A child pulls this battery out of a toy quadcopter's tail and slides in another, without tools. You design the open case; a 0.75 mm lid closes its top for good.

Datum: the bay's floor below the craft's centre, tail to +y.

- Inside: a pouch cell 9.5 x 20 x 35 mm, y -14.2 to 20.8, with 0.8 mm free above and below for swelling; a small board ahead of it to y -18.2.
- Connector: 4.0 mm high, centred at z 9.85 in the front wall, with a neck 4.6 mm wide to hold it.
- Bay: 23.1 wide, 12.9 high, front stop at y -19.65; its floor rises at 28° forward of y -13.8.
- Under the craft's tail hang two catches: x ±3.25 to ±4.55, y 32.55 to 35.4, lower ends at z 14.3, roots at 17.5.

It must stay put in flips and crashes. No side cores. 200,000 a year.

The part that decides this case is its latch, which bends at every battery change. Polypropylene stands repeated bending, so the whole tub is moulded in it, with 0.75 mm walls to save weight.

Outside it is 22.8 mm wide, 0.15 mm clear of the bay on each side. The front of its floor slopes with the bay's. A notch in the front wall takes the connector's neck, so plugging forces go into the case and not into the solder.

Two upright fins, 1.2 mm thick, run back from a pad on the tail wall, where they thicken to 1.7 mm. Each carries a tooth that rises to the catch, with a ramped barb that overlaps it by about 0.65 mm. Sliding the pack in snaps them home. Pinching the ribbed ends together frees them, so latch and grip are one feature. The fins stand outside the closed tub, and nothing pushed between them can reach the cell.

CAD program (CadQuery, mm):

```python
"""Battery case. x and y are the brief's; z = 0 lies 4.7 mm below the bay's floor."""

import math

import cadquery as cq

WALL, THIN_WALL = 1.0, 0.9
DRAFT, PLAY = 1.0, 0.15  # degrees; between moulded faces that slip together
RING_Z = 22.2
BELLY_Z = 3.8
CHIN_Y, CHIN_ANGLE = -14.0, 28.0
BAY_Z, BAY_TOP = BELLY_Z + THIN_WALL, 17.6
BULKHEAD_Y = -19.65
CATCH_X = (3.25, 4.55)
CATCH_Y = (32.55, 35.4)
CELL_L = 35.0
CELL_Y = -14.2
PACK_WALL, PACK_W, PACK_R, PACK_DRAFT = 0.75, 22.8, 1.5, 0.6
PACK_Y, PACK_Z, PACK_TOP = (BULKHEAD_Y + 0.1, CELL_Y + CELL_L + 0.6 + PACK_WALL), BAY_Z + 0.05, BAY_TOP - 0.25
PACK_RIM = PACK_TOP - PACK_WALL
FIN_X, FIN_T, FIN_Z, FIN_END = CATCH_X[0] - PLAY, 1.2, 7.5, 36.5  # two springy fins are the pack's latches and its grip: outer face, thickness, lower edge, end
FIN_Y, FIN_ROOT_T, FIN_PAD_W = PACK_Y[1] + 0.6, 1.7, 9.0  # they taper from a pad on the case's tail wall
GRIP_RIB_Y, GRIP_RIB_R, GRIP_FLANGE = (33.2, 34.5), 0.45, 1.2
TOOTH_Y, TOOTH_TOP = (26.5, 29.0, 34.0), RING_Z - 0.5  # a fin's tooth: front of its foot, front of its top, back
BARB_H = 0.85
BARB_L = 2.8
BARB_LAND = 0.7
BARB_Y = CATCH_Y[0] - PLAY
POWER_H = 4.0
POWER_Z = PACK_RIM - 0.05 - POWER_H / 2
POWER_NECK_W = 4.6


def chin(rise=0.0):
    """The slope under the belly's front, or a plane that far inside it."""
    angle = math.radians(CHIN_ANGLE)
    slope = cq.Plane(origin=(0, CHIN_Y, BELLY_Z), xDir=(1, 0, 0), normal=(0, math.sin(angle), math.cos(angle)))
    return cq.Workplane(slope).workplane(offset=rise)


def pack_outline(inset=0.0):
    return (
        cq.Sketch()
        .rect(PACK_W - 2 * inset, PACK_Y[1] - PACK_Y[0] - 2 * inset)
        .vertices()
        .fillet(max(PACK_R - inset, 0.3))
    )


def pack_body(inset=0.0):
    return (
        cq.Workplane("XY", origin=(0, sum(PACK_Y) / 2, PACK_RIM))
        .placeSketch(pack_outline(inset))
        .extrude(PACK_Z + inset - PACK_RIM, taper=PACK_DRAFT)
        .cut(chin(THIN_WALL + PLAY + inset).rect(100, 100).extrude(-50))
    )


def latch_fin():
    """The left one of the two fins behind the closed case. Pinched together they free the pack, and then stop on each other."""
    inner = FIN_X - FIN_T
    flange_x = FIN_X + GRIP_FLANGE
    depth = PACK_RIM - FIN_Z
    upper = cq.Wire.makePolygon(
        [
            cq.Vector(x, y, PACK_RIM)
            for x, y in (
                (FIN_X - FIN_ROOT_T, PACK_Y[1]),
                (FIN_X, PACK_Y[1]),
                (FIN_X, FIN_END - WALL),
                (flange_x, FIN_END - WALL),
                (flange_x, FIN_END),
                (inner, FIN_END),
                (inner, TOOTH_Y[2]),
            )
        ],
        close=True,
    )
    lower = upper.offset2D(-depth * math.tan(math.radians(DRAFT / 2)), "intersection")[0]
    lower = lower.translate(cq.Vector(0, 0, -depth))
    fin = cq.Workplane(obj=cq.Solid.makeLoft([upper, lower], True))

    for y in GRIP_RIB_Y:
        rib = cq.Solid.makeCone(GRIP_RIB_R, GRIP_RIB_R + 0.1, depth, pnt=cq.Vector(FIN_X - 0.15, y, FIN_Z))
        fin = fin.union(cq.Workplane(obj=rib))

    # the tooth, whose ramped barb snaps in front of the frame's catch
    ramp = cq.Plane(
        origin=(0, TOOTH_Y[0], PACK_RIM),
        xDir=(1, 0, 0),
        normal=(0, PACK_RIM - TOOTH_TOP, TOOTH_Y[1] - TOOTH_Y[0]),
    )
    tooth = (
        cq.Workplane("XY", origin=(0, 0, PACK_RIM))
        .polyline(
            [
                (inner, TOOTH_Y[0]),
                (FIN_X, TOOTH_Y[0]),
                (FIN_X, BARB_Y - BARB_L),
                (FIN_X + BARB_H, BARB_Y - BARB_LAND),
                (FIN_X + BARB_H, BARB_Y),
                (FIN_X, BARB_Y),
                (FIN_X, TOOTH_Y[2]),
                (inner, TOOTH_Y[2]),
            ]
        )
        .close()
        .extrude(TOOTH_TOP - PACK_RIM, taper=DRAFT / 2)
        .cut(cq.Workplane(ramp).rect(100, 100).extrude(50))
    )
    return fin.union(tooth)


def socket_notch():
    low = POWER_Z - POWER_H / 2 - 0.05
    below, above = POWER_NECK_W + 0.1, POWER_NECK_W + 0.3
    return (
        cq.Workplane("XZ", origin=(0, PACK_Y[0] - 1, 0))
        .polyline([(-below / 2, low), (below / 2, low), (above / 2, PACK_TOP), (-above / 2, PACK_TOP)])
        .close()
        .extrude(-(1 + PACK_WALL + 0.2))
    )


fin = latch_fin()
pad_l = FIN_Y - PACK_Y[1] + PACK_WALL / 2
pad = (
    cq.Workplane("XY", origin=(0, FIN_Y - pad_l / 2, PACK_RIM))
    .rect(FIN_PAD_W, pad_l)
    .extrude(FIN_Z - 1 - PACK_RIM, taper=PACK_DRAFT)
)
case = (
    pack_body()
    .union(pad)
    .union(fin)
    .union(fin.mirror("YZ"))
    .cut(pack_body(PACK_WALL))
    .cut(socket_notch())
)

result = case
```
